- Second reduction of a servo's gear train, about 4.5:1, turning round a fixed tower.
- Datum: the tower's top face, z = 0, on this wheel's axis. The tower is 6 mm across.
- Driven by an 11-tooth pinion, module 0.3, 20 degrees, shift +0.55, teeth from z = -3.75 to -1.85, 9 mm to the side.
- On the same side axis, a 6.4 mm pinion turns from z = -1.8 to 2.3, and a 14.4 mm wheel above z = 2.3. A 15.5 mm wheel turns below z = -3.75.
- It carries a hardened 10-tooth pinion, module 0.4, 20 degrees, shift +0.5, topped to 4.4 mm over a seat 1.9 mm long, which runs on a pin above the tower.
- Torque 0.19 N m at stall, up to about 740 rpm, greased.
- 50,000 a year.

The teeth have to lie in a narrow slot beside the tower, while the pinion they drive starts above it. That makes the wheel a cup: a toothed rim at the bottom and a hub on top.

Fifty teeth with a shift of -1.08 suit the 9 mm centres and give 4.55:1. The rim is 1.4 mm thick, from z = -3.45 to -2.05, so it clears the wheel below by 0.3 mm and the pinion above by 0.25 mm. The cup's 6.5 mm bore leaves 0.25 mm round the tower, and its roof 0.1 mm over it. Outside it is 9 mm, then steps to a 6.6 mm hub that ends 0.3 mm under the upper wheel.

It is turned, broached, hobbed on the broached hole and case-hardened. A hardened hole cannot yield, so it grips only the pinion's tips, 0.02 mm tight, with slight play on the flanks.

The model, in build123d:

```python
"""Gear wheel 2. A cup that reaches down over the tower.

Its underside is at z = 0 here, which is 3.45 mm below the tower's top face.
"""

import math
from collections import namedtuple
from build123d import *

LEAD_IN = 0.3
Gear = namedtuple("Gear", "module teeth shift topped", defaults=[0])
PRESSURE_ANGLE = 20
WHEEL_2 = Gear(0.3, 50, -1.08)
PINION_2 = Gear(0.4, 10, 0.5, 0.1)
BACKLASH = 0.05                       # modules, off each gear
Fit = namedtuple("Fit", "tips flank")
IN_STEEL = Fit(0.02, -0.005)
Stage = namedtuple("Stage", "pinion wheel seat_d bore seat_l pinion_l fit")
STAGE_2 = Stage(PINION_2, WHEEL_2, 4.4, 3.6, 1.9, 2.85, IN_STEEL)
WHEEL_2_T, CUP_BORE, CUP_DEPTH, CUP_D, CUP_H, CUP_STEP_D = 1.4, 6.5, 3.55, 9, 4.6, 6.6
ON_BASE = (Align.CENTER, Align.CENTER, Align.MIN)
UNDER = (Align.CENTER, Align.CENTER, Align.MAX)


def level(z):
    return Plane.XY.offset(z)


def polar(r, degrees):
    return r * math.cos(math.radians(degrees)), r * math.sin(math.radians(degrees))


def tip_d(gear):
    return gear.module * (gear.teeth + 2 + 2 * (gear.shift - gear.topped))


def root_d(gear):
    return gear.module * (gear.teeth - 2.5 + 2 * gear.shift)


def base_d(gear):
    return gear.module * gear.teeth * math.cos(math.radians(PRESSURE_ANGLE))


def half_tooth(gear, r):
    """Half the angle that a tooth takes up at radius r."""
    pressure, here = math.radians(PRESSURE_ANGLE), math.acos(min(base_d(gear) / 2 / r, 1))
    at_pitch = (math.pi / 2 + 2 * gear.shift * math.tan(pressure) - BACKLASH) / gear.teeth
    return math.degrees(at_pitch + math.tan(pressure) - pressure - math.tan(here) + here)


def gear_outline(gear):
    root, tip, pitch = root_d(gear) / 2, tip_d(gear) / 2, 360 / gear.teeth
    round_root = root + gear.module / 4
    foot = max(round_root, base_d(gear) / 2)
    flank = (foot, 0.6 * foot + 0.4 * tip, tip)
    edges = []
    for k in range(gear.teeth):
        point = lambda r, side: polar(r, k * pitch + side * half_tooth(gear, r))
        for side in (-1, 1):
            edges.append(Edge.make_three_point_arc(*(point(r, side) for r in flank)))
            if foot > round_root:
                edges.append(Edge.make_line(point(round_root, side), point(foot, side)))
        edges.append(Edge.make_three_point_arc(point(tip, -1), polar(tip, k * pitch), point(tip, 1)))
        edges.append(Edge.make_three_point_arc(point(round_root, 1), polar(root, (k + 0.5) * pitch),
                                               polar(round_root, (k + 1) * pitch - half_tooth(gear, round_root))))
    return Face(Wire(edges))


def toothed(teeth, flank):
    """Corners of a ring of teeth; flank: radius and half angle, from root to tip."""
    tooth = [(r, -a) for r, a in flank] + flank[::-1]
    return [polar(r, k * 360 / teeth + a) for k in range(teeth) for r, a in tooth]


def seat_hole(stage):
    """The broached hole in a wheel, tight on its pinion's topped teeth."""
    low, high = stage.bore / 2, (stage.seat_d - stage.fit.tips) / 2
    radii = [low + (high - low) * k / 3 for k in range(4)]
    flank = [(r, half_tooth(stage.pinion, r) - math.degrees(stage.fit.flank / r)) for r in radii]
    crest = [(high, share * flank[-1][1]) for share in (0.6, 0.2)]      # follows the round of the topped tips
    return toothed(stage.pinion.teeth, flank + crest)


def mouth(d, size=LEAD_IN, way=1):
    """Cuts the lead-in of a hole of diameter d, which runs up (1) or down (-1) from each current location."""
    wide, narrow = d / 2 + size, d / 2
    Cone(*(wide, narrow)[::way], size, align=ON_BASE if way > 0 else UNDER, mode=Mode.SUBTRACT)


with BuildPart() as wheel:
    extrude(gear_outline(WHEEL_2), WHEEL_2_T, dir=(0, 0, 1))
    Cylinder(CUP_D / 2, CUP_H, align=ON_BASE)
    Cylinder(CUP_STEP_D / 2, CUP_DEPTH + STAGE_2.seat_l, align=ON_BASE)
    Cylinder(CUP_BORE / 2, CUP_DEPTH, align=ON_BASE, mode=Mode.SUBTRACT)
    with BuildSketch(level(CUP_DEPTH)):
        Polygon(*seat_hole(STAGE_2), align=None)
    extrude(amount=STAGE_2.seat_l, mode=Mode.SUBTRACT)
    with Locations((0, 0, CUP_DEPTH + STAGE_2.seat_l)):
        mouth(STAGE_2.bore, way=-1)

result = wheel.part
```
